- Encloses the front and sides of a pallet truck's drive body, and comes off forward for service.
- Datum: centreline, back wall's rear face (distances run ahead of it), floor.
- Side walls: outer faces 328 mm from centre; M6 threads 145 ahead, at 85 and 262 high.
- Back wall: 15 thick; up to 285 high it stands out past the side walls.
- Base plate's top at 58, with a rubber bumper round its rim that stands to 66; a cover's rim comes down to 291 outside the shell.
- Inside, the swinging gear reaches 217 ahead. The deck's front corners reach 218 ahead at 102 from centre and 216 at 146.
- Battery and pump screws, 145 ahead at 198 and 234 high, need a driver.
- Cables enter the side walls 40 ahead at 264 (30 mm hole) and 38 ahead at 140 (22 mm hole).
- Charging block on the nose: 148 x 57, flat-backed, centred at 116 high; M4 at ±30, lead boot 14 x 22 at 60 left.
- Lamps: 225 each side, 277 high; M4 at ±40.
- 200 a year.

One strip of 2 mm DC01 wraps the body, so there is no seam at the front. It is laser-cut flat with all its holes and then rolled, which needs no press tool at 200 a year.

Its sides lie on the side walls. The nose's outer face stands 226 mm ahead, 7 mm clear of the gear inside. The middle stays flat for the charging block. Beyond it, bends of 400 mm radius turn the sheet back by 7 degrees, just ahead of the deck's corners. Tighter bends of 38 mm inside radius lead into the sides.

The shell runs from 58 to 297 mm high, so the cover laps it by 6 mm.

The cable openings are notches, open at the rear edge: the shell slides on and off without cables being threaded through it. To come off, it is first lifted 10 mm, which takes its foot over the bumper. Holes of 20 mm let a driver reach the battery and pump screws while the shell stays on.

CAD program (CadQuery, mm):

```python
"""Shell."""

import math
import cadquery as cq

CLEAR = {3: 3.4, 4: 4.5, 5: 5.5, 6: 6.6, 8: 9, 10: 11}  # clearance holes
CABLE_HOLE = 22
BASE_Z, BASE_T = 38, 20
BASE_TOP = BASE_Z + BASE_T
WALL_T = 15  # the back wall's rear face is y = 0
BAY_SCREWS = [(-145, 198), (-145, 234)]  # hold the battery and the power pack to the side walls
BAY_ACCESS = 20
SHELL_SCREWS = [(-145, 85), (-145, 262)]
GUARD_INLET, GUARD_INLET_D, LIDAR_INLET = (-40, 264), 30, (-38, 140)  # cable ways into the body
SHELL_X, SHELL_T, SHELL_TOP, SHELL_NOSE, SHELL_FLAT, SHELL_CORNER_Y = 330, 2, 297, -226, 110, -198
SHELL_PATH = [(-SHELL_X, 0), (-SHELL_X, SHELL_CORNER_Y), (-SHELL_FLAT, SHELL_NOSE), (SHELL_FLAT, SHELL_NOSE), (SHELL_X, SHELL_CORNER_Y), (SHELL_X, 0)]
CORNER_BEND, NOSE_BEND = 38, 400  # inside radii
FACET = math.degrees(math.atan2(SHELL_CORNER_Y - SHELL_NOSE, SHELL_X - SHELL_FLAT))
STRIP_X, STRIP_Z, STRIP_SCREW = 225, 277, 40  # blue light strips
CHARGER_Z = 116
CHARGER_SCREW = 30
CHARGER_LEAD = -60
CHARGER_BOOT = (14, 22, 13)

SIDES = (-1, 1)  # left and right as seen from the front


def facet_place(x, z):
    """A place on one of the shell's slanted faces: z points out of the sheet, y up."""
    y = SHELL_NOSE + (abs(x) - SHELL_FLAT) * math.tan(math.radians(FACET))
    a = math.copysign(math.radians(FACET), x)
    return cq.Plane(origin=(x, y, z), xDir=(math.cos(a), math.sin(a), 0), normal=(math.sin(a), -math.cos(a), 0))


def strip_place(side):
    return facet_place(side * STRIP_X, STRIP_Z)


# bent sheet, open at the back
shell = (
    cq.Workplane("XY", origin=(0, 0, BASE_TOP))
    .polyline(SHELL_PATH)
    .close()
    .extrude(SHELL_TOP - BASE_TOP)
)
for y, bend in ((SHELL_CORNER_Y, CORNER_BEND), (SHELL_NOSE, NOSE_BEND)):
    shell = (
        shell.edges("|Z")
        .filter(lambda e: abs(e.Center().y - y) < 0.01)
        .fillet(bend + SHELL_T)
    )
shell = shell.faces("|Z").shell(-SHELL_T)
back = cq.Workplane("XY", origin=(0, -WALL_T, BASE_TOP - 1)).box(
    2 * SHELL_X + 2, WALL_T + 1, SHELL_TOP - BASE_TOP + 2, centered=(True, False, False)
)
shell = shell.cut(back)

for (y, z), way in ((GUARD_INLET, GUARD_INLET_D / 2 + 1), (LIDAR_INLET, CABLE_HOLE / 2 + 1)):  # cable ways
    inlet = (
        cq.Workplane("XY", origin=(0, y - way, z))
        .box(2 * SHELL_X + 2, way - y, 2 * way, centered=(True, False, True))
        .edges("|X and <Y")
        .fillet(10)
    )
    shell = shell.cut(inlet)

for places, d in ((SHELL_SCREWS, CLEAR[6]), (BAY_SCREWS, BAY_ACCESS)):
    shell = shell.cut(cq.Workplane("YZ").pushPoints(places).circle(d / 2).extrude(SHELL_X + 1, both=True))

charger_screws = (
    cq.Workplane("XZ", origin=(0, SHELL_NOSE, 0))
    .pushPoints([(s * CHARGER_SCREW, CHARGER_Z) for s in SIDES])
    .circle(CLEAR[4] / 2)
    .extrude(-SHELL_T)
)
charger_lead = (
    cq.Workplane("XZ", origin=(0, SHELL_NOSE, 0))
    .center(CHARGER_LEAD, CHARGER_Z)
    .rect(CHARGER_BOOT[0] + 2, CHARGER_BOOT[1] + 2)
    .extrude(-SHELL_T)
    .edges("|Y")
    .fillet(4)
)
shell = shell.cut(charger_screws).cut(charger_lead)

for side in SIDES:
    for x, d in ((-STRIP_SCREW, CLEAR[4]), (0, 8), (STRIP_SCREW, CLEAR[4])):
        shell = shell.cut(
            cq.Workplane(strip_place(side)).moveTo(x, 0).circle(d / 2).extrude(2 * SHELL_T, both=True)
        )

result = shell
```
